In the cleaning housing a sweep screw and a brush move up and down with the height of the work. Their shafts pass through upright slots in both side walls, and shot must not escape there. Bellows close each slot below the tool. We need something that travels with the tool and closes it above: four a machine, 80 a year.

Take the tool's axis in its parked position as zero. The slot is 80 mm wide and ends at +445. The tool travels from 1,170 mm down to 100 mm up. The bellows end 70 mm below the axis.

Outside the wall, fixed strips on both sides of the slot leave 160 mm between them. The tool's carriage runs 14.5 mm off the wall. A tie tube of 60.3 mm joins the two carriages 300 mm above the axis and can carry the piece. Shaft stubs up to 70 mm across are drawn out sideways for service.

The slot's open length above the tool changes by the whole travel, so the cover has to be long enough for the lowest position. There the slot's top is 445 + 1,170 = 1,615 mm above the axis. I take the plate to 1,640 mm, which still laps the wall by 25 mm. Its lower edge is 69 mm below the axis, 1 mm above the end of the bellows.

It is a flat strip of 6 mm S235, laser-cut and painted. At 150 mm wide it covers the slot by 35 mm on each side and has 5 mm of play to each fixed strip. It fits into the 14.5 mm between wall and carriage with 8.5 mm to spare. How well the lap holds back shot, with a running gap at the wall, is to be tested.

A 60.7 mm hole fits over the tie tube, to which the plate is welded. The 74 mm hole at the axis lets a 70 mm stub be drawn out without taking the shutter off.

The outline is symmetrical, so one plate serves both tools and both walls.

CAD program (build123d, mm):

```python
"""Rotor shutter."""

from math import atan2, cos, degrees, dist, radians, sin, tan
from build123d import *

SOCKET_D = 70
LIFT_RANGE = (-1170, 100)
KNIFE = (70, 200, 3)
TIE_D = 60.3
TIE_ABOVE = 300
ROTOR_SLOT, KNIFE_SLOT = (LIFT_RANGE[1] + above + 15 for above in (TIE_ABOVE + round(TIE_D / 2), KNIFE[1] / 2))  # their tops, above the tool
SHUTTER_LAP, SHUTTER_W, SHUTTER_T = 25, 150, 6  # it laps the slot's top by so much with the lift right down
CUT = Mode.SUBTRACT
WAYS = {"X": (1, 0, 0), "Y": (0, 1, 0), "Z": (0, 0, 1)}
CENTRE = [(0, 0)]


def across(axis, at):
    """The sketch plane square to an axis; its coordinates are (y, z), (x, z) or (x, y)."""
    return {"X": Plane.YZ.offset(at), "Y": Plane.XZ.offset(-at), "Z": Plane.XY.offset(at)}[axis]


def radial(r, angle, about=(0, 0)):
    return about[0] + r * cos(radians(angle)), about[1] + r * sin(radians(angle))


def heading(a, b):
    return degrees(atan2(b[1] - a[1], b[0] - a[0]))


def rectangle(u0, u1, v0, v1, r=0):
    return [(u0, v0, r), (u1, v0, r), (u1, v1, r), (u0, v1, r)]


def outline(plane, corners):
    """A sketch through corners (u, v) or (u, v, radius)."""
    ends = []
    for before, p, after in zip([corners[-1], *corners], corners, [*corners[1:], corners[0]]):
        r = p[2] if len(p) > 2 else 0
        turn = (heading(p, after) - heading(before, p) + 180) % 360 - 180
        reach, rise = r * tan(radians(abs(turn) / 2)), r / cos(radians(turn / 2)) - r
        inward = heading(before, p) + turn / 2 + (90 if turn > 0 else -90)
        ends.append((radial(reach, heading(p, before), p), radial(rise, inward, p), radial(reach, heading(p, after), p)))
    with BuildSketch(plane) as sketch:
        with BuildLine():
            for (a, middle, b), following in zip(ends, [*ends[1:], ends[0]]):
                if dist(a, b) > 1e-6:
                    ThreePointArc(a, middle, b)
                if dist(b, following[0]) > 1e-6:
                    Line(b, following[0])
        make_face()
    return sketch.sketch


def prism(axis, corners, a, b, mode=Mode.ADD):
    extrude(outline(across(axis, a), corners), amount=b - a, dir=WAYS[axis], mode=mode)


def rounds(axis, centres, d, a, b, bore=0, mode=Mode.ADD):
    with BuildSketch(across(axis, a)) as sketch:
        with Locations(*centres):
            Circle(d / 2)
            if bore:
                Circle(bore / 2, mode=CUT)
    extrude(sketch.sketch, amount=b - a, dir=WAYS[axis], mode=mode)


def holes(axis, centres, d, a, b):
    rounds(axis, centres, d, a, b, mode=CUT)


def shutter(low, slot):
    """It travels with its tool between the guide strips, outside the wall, and covers the slot above the bellows at every height."""
    prism("Y", rectangle(-SHUTTER_W / 2, SHUTTER_W / 2, low + 1, slot - LIFT_RANGE[0] + SHUTTER_LAP, 3), 0, SHUTTER_T)


with BuildPart() as part:
    shutter(-SOCKET_D, ROTOR_SLOT)
    holes("Y", CENTRE, SOCKET_D + 4, 0, SHUTTER_T)
    holes("Y", [(0, TIE_ABOVE)], TIE_D + 0.4, 0, SHUTTER_T)

result = part.part
```
